A drone's battery pack, 155 x 65 x 44 mm with a soft film skin, slides in from behind and must never touch a metal edge. This part guides it, and 500 are needed a year. It stands on an aluminium tray that ends at y = 126 between x = ±10 and slants forward from there to y = 98 at x = ±46; heights are from the tray's top, and y runs tailward from the rotor centre. A frame plate 22 mm up has a 71 mm wide slot, its front corners rounded to 5 mm, that starts at y = −43.3 and is open behind. Posts of 6 mm join tray and plate at (±40.5, −3) and (±40.5, 92). Screw heads 1.65 mm high stand on the centre line at y = 78, 98 and 118. The pack's front end comes to y = −35.5, against a 6 mm foam bumper. The posts carry the tray; this part bears only the pack.

The slot's edge is the main danger, so the walls rise to 32 mm, past the plate, and close the front end. Outside, the cradle is 70.6 mm wide at the slot, 0.2 mm clear on each side. The walls leave at least 66.7 mm inside for the 65 mm pack. The mouth flares for easy entry.

The pack rides on two skids 3 mm high, so once it lies on them it clears the screw heads by 1.35 mm. The floor is open 36 mm wide around the heads.

The way in needs the skids as well. Skids that end inside the mouth, at y = 99, leave the head at y = 118 and the tray's rear edge at y = 126 bare under the incoming pack, and these can cut its film. So both skids run on to y = 128, 2 mm past the tray, each on a strip of floor 6 mm wide: 3 mm high as far as y = 122, then sloping down to 1 mm at the end. Over the tray's rear edge they still hold the pack 1.7 mm up. Under the skids, at x = ±21, the tray ends at y = 117 already, so the strips stand out up to 13 mm behind it. With the whole weight of the 950 g pack on their tips, 4.7 N each, they are bent with about 18 MPa; ASA bears some 40.

Lugs with 6.3 mm holes lie round the four posts. Their tops stop at 21.7 mm, so plate and tray hold the cradle without clamping it, and no extra screws are needed.

It is moulded in ASA, which insulates. The outside is widest at the lugs' top and drafted 1° both ways from there, so a two-plate mould parts at that level; at the open end the parting line drops to the strips.

The part in build123d (millimetres):

```python
"""Battery cradle. Keeps the slot's edge and the posts off the pack. Its lugs lie round the tray's posts under the frame plate, and its nose backs onto the slot's front end."""

import functools
from build123d import *

TUNNEL_CORNER = 5
TRAY_POST = 22
TRAY_POSTS = ((40.5, -3), (40.5, 92))
BATTERY = (65, 155, 44)
BATTERY_Y = 42
BATTERY_NOSE = BATTERY_Y - BATTERY[1] / 2
PAD_T = 6
CRADLE_W, CRADLE_H, CRADLE_END = 70.6, 32, 102             # takes packs up to 66.5 wide
CRADLE_WALL, CRADLE_DRAFT, CRADLE_ROUND, CRADLE_LEAD = 1.6, 1, 4, (0.7, 3)
CRADLE_WINDOW = (36, -20, 8)        # width, front end and corner of the opening in its floor
SKID_X, SKID_W, SKID_H = 21, 1.6, 3   # the pack rides over the screw heads on the centre line
SKID_END, SKID_RAMP, SKID_TIP = 128, 122, 1   # past the tray's rear edge at y = 126; start of the slope, and height at the end
STRIP_W = 6                         # floor under the skids behind the mouth
LUG_D, LUG_BORE = 9.6, 6.3
LUG_TOP = TRAY_POST - 0.3           # the posts hold the tray; the cradle bears only the pack
CRADLE_NOSE = BATTERY_NOSE - PAD_T - CRADLE_WALL


def both(*points):
    """Each point and its mirror image across the centre line."""
    return [(side * p[0], *p[1:]) for p in points for side in (-1, 1)]


def whole(half):
    """The closed outline whose +x half is given."""
    return [*half, *((-x, y) for x, y in reversed(half))]


@functools.cache
def cradle_body():
    """The cradle's outer form with its lugs: z = 0 on the tray, and widest at the lugs' top."""
    with BuildPart() as part:
        with BuildSketch(Plane.XY.offset(LUG_TOP)) as plan:
            with Locations((0, CRADLE_NOSE)):
                Rectangle(CRADLE_W, CRADLE_END - CRADLE_NOSE, align=(Align.CENTER, Align.MIN))
            fillet(plan.vertices().group_by(Axis.Y)[0], TUNNEL_CORNER)
        extrude(amount=CRADLE_H - LUG_TOP, taper=CRADLE_DRAFT)
        extrude(plan.sketch, amount=-LUG_TOP, taper=CRADLE_DRAFT)
        fillet(part.edges().group_by(Axis.Z)[0].sort_by(Axis.Y)[:-1], CRADLE_ROUND)
        with BuildSketch(Plane.XY.offset(LUG_TOP)):
            for x, y in TRAY_POSTS:
                with Locations((0, y)):
                    SlotCenterToCenter(2 * x, LUG_D)
        extrude(amount=-CRADLE_WALL)
    return part.part


half, (flare, run) = CRADLE_W / 2 - CRADLE_WALL, CRADLE_LEAD
with BuildPart() as room:
    with BuildSketch(Plane.XY.offset(LUG_TOP)) as plan:
        Polygon(*whole(((half, CRADLE_NOSE + CRADLE_WALL), (half, CRADLE_END - run), (half + 2 * flare, CRADLE_END + run))), align=None)
        fillet(plan.vertices().group_by(Axis.Y)[0], TUNNEL_CORNER - CRADLE_WALL)
    extrude(amount=CRADLE_H - LUG_TOP, taper=-CRADLE_DRAFT)
    extrude(plan.sketch, amount=CRADLE_WALL - LUG_TOP, taper=CRADLE_DRAFT)
    fillet(room.edges().group_by(Axis.Z)[0].sort_by(Axis.Y)[:-1], CRADLE_ROUND - CRADLE_WALL)
width, front, corner = CRADLE_WINDOW
with BuildPart() as part:
    add(cradle_body())
    add(room.part, mode=Mode.SUBTRACT)
    with BuildSketch(Plane.XY.offset(CRADLE_WALL)):
        with Locations(*both((SKID_X, (front + SKID_END - SKID_W / 2) / 2))):
            SlotOverall(SKID_END - SKID_W / 2 - front, SKID_W, rotation=90)     # the slope takes off the rear round
    extrude(amount=SKID_H - CRADLE_WALL)
    with BuildSketch():
        with Locations((0, front)):
            RectangleRounded(width, BATTERY[1], corner, align=(Align.CENTER, Align.MIN))
        with Locations(*both(*TRAY_POSTS)):
            Circle(LUG_BORE / 2)
    extrude(amount=LUG_TOP, mode=Mode.SUBTRACT)
    # The strips carry the skids past the tray's edge, and both slope down to meet the incoming pack.
    with BuildSketch():
        with Locations(*both((SKID_X, CRADLE_END - run))):
            Rectangle(STRIP_W, SKID_END - CRADLE_END + run, align=(Align.CENTER, Align.MIN))
    extrude(amount=CRADLE_WALL)
    with BuildSketch(Plane.YZ):
        Polygon((SKID_RAMP, SKID_H), (SKID_END, SKID_TIP), (SKID_END, SKID_H), align=None)
    extrude(amount=CRADLE_W / 2, both=True, mode=Mode.SUBTRACT)

result = part.part
```
